This is the fixed half of a glass lifter's telescopic boom. x runs forward from the lift pivot and z up from the boom's centreline.

Inside it slides a 100 x 50 mm tube on plastic pads, 44 mm across and 1.7 mm thick with 10 mm stems. Our four pads sit at x 706 and 752 in the floor, and at x 690, z +24 in both sides. The inner tube carries a post on its top from x 708. The lower edge of its nose plates runs from x 705, z +52 to x 735, z +40, then slopes to x 783, z -8. Neither may touch your part when the boom is drawn in.

Pivot lugs sit underneath at x 0, and rope tail plates on the rear end at x -455. An M12 locking screw enters the near wall at x 588, and an M12 stop bolt the far wall at x -25; both have threaded bosses outside the wall. Straps welded round the outside of the mouth back its walls: 5 mm thick under the floor pads, from x 684 to 776, and 3 mm on the sides and roof. The floor is too thin to carry the pads without its strap.

The bending moment peaks at 4.8 kN m at the pivot. 100 a year, outdoors.

A 110 x 60 x 3 mm box leaves 2 mm all round the inner tube, room for the 1.7 mm pads. Its section modulus is about 27.7 cm³, so 4.8 kN m gives 173 MPa. That is half the yield of S355; S235 would leave too little.

The mouth is the one shaped end. The floor must reach past the pad at x 752, while the roof must stop before the nose plates at 705 and the post at 708. A saw cut at 36° does both: the floor ends at x 776 and the roof at 696. The cut also runs behind the sloping nose plates.

The holes for the two M12 screws are 13 mm, each through one wall on the centreline, where bending stress is least. Four 10 mm holes take the pad stems.

Box section needs only sawing and a drilling jig. It is powder coated after welding.

The model, in FreeCAD:

```python
"""Outer boom."""

import math
import FreeCAD as App
import Part
from FreeCAD import Vector

Y = Vector(0, 1, 0)
Z = Vector(0, 0, 1)
LOCK_HOLE_D = 13
BOOM_H = 110
BOOM_W = 60
BOOM_WALL = 3
BOOM_R = 6
BOOM_REAR = -455
MOUTH_X = 736
MOUTH_MITRE = 36
TELESCOPE_LOCK_X = 588
STOP_SCREW_X = -25
WEAR_PAD_STEM = 10
BOOM_IN_Y, BOOM_IN_Z = BOOM_W / 2 - BOOM_WALL, BOOM_H / 2 - BOOM_WALL
MOUTH_PADS = [((706, 0, -BOOM_IN_Z), Z), ((752, 0, -BOOM_IN_Z), Z), ((690, -BOOM_IN_Y, 24), Y), ((690, BOOM_IN_Y, 24), -Y)]
# at, way, d, depth
OUTER_BOOM_HOLES = [(Vector(TELESCOPE_LOCK_X, -BOOM_W / 2, 0), Y, LOCK_HOLE_D, BOOM_WALL),
                    (Vector(STOP_SCREW_X, BOOM_W / 2, 0), -Y, LOCK_HOLE_D, BOOM_WALL),
                    *((Vector(*at) - inward * BOOM_WALL, inward, WEAR_PAD_STEM, BOOM_WALL) for at, inward in MOUTH_PADS)]


def rounded_bar(w, h, r, start, end):
    """A bar along X with its long edges rounded."""
    bar = Part.makeBox(end - start, w, h, Vector(start, -w / 2, -h / 2))
    return bar.makeFillet(r, [e for e in bar.Edges if e.BoundBox.XLength > (end - start) / 2])


def drill(piece, holes):
    """Cuts drilled holes in the piece."""
    for at, way, d, depth in holes:
        piece = piece.cut(Part.makeCylinder(d / 2, depth, at, way))
    return piece


lean = BOOM_H * math.tan(math.radians(MOUTH_MITRE))
boom = rounded_bar(BOOM_W, BOOM_H, BOOM_R, BOOM_REAR, MOUTH_X + lean)
boom = boom.cut(rounded_bar(2 * BOOM_IN_Y, 2 * BOOM_IN_Z, BOOM_R - BOOM_WALL, BOOM_REAR, MOUTH_X + lean))

mouth = Part.makePolygon([
    Vector(MOUTH_X - lean, -BOOM_W, BOOM_H),
    Vector(MOUTH_X + lean, -BOOM_W, -BOOM_H),
    Vector(MOUTH_X + lean, -BOOM_W, BOOM_H),
    Vector(MOUTH_X - lean, -BOOM_W, BOOM_H),
])
boom = boom.cut(Part.Face(mouth).extrude(Y * (2 * BOOM_W)))
boom = drill(boom, OUTER_BOOM_HOLES)

result = boom
Part.show(result)
```
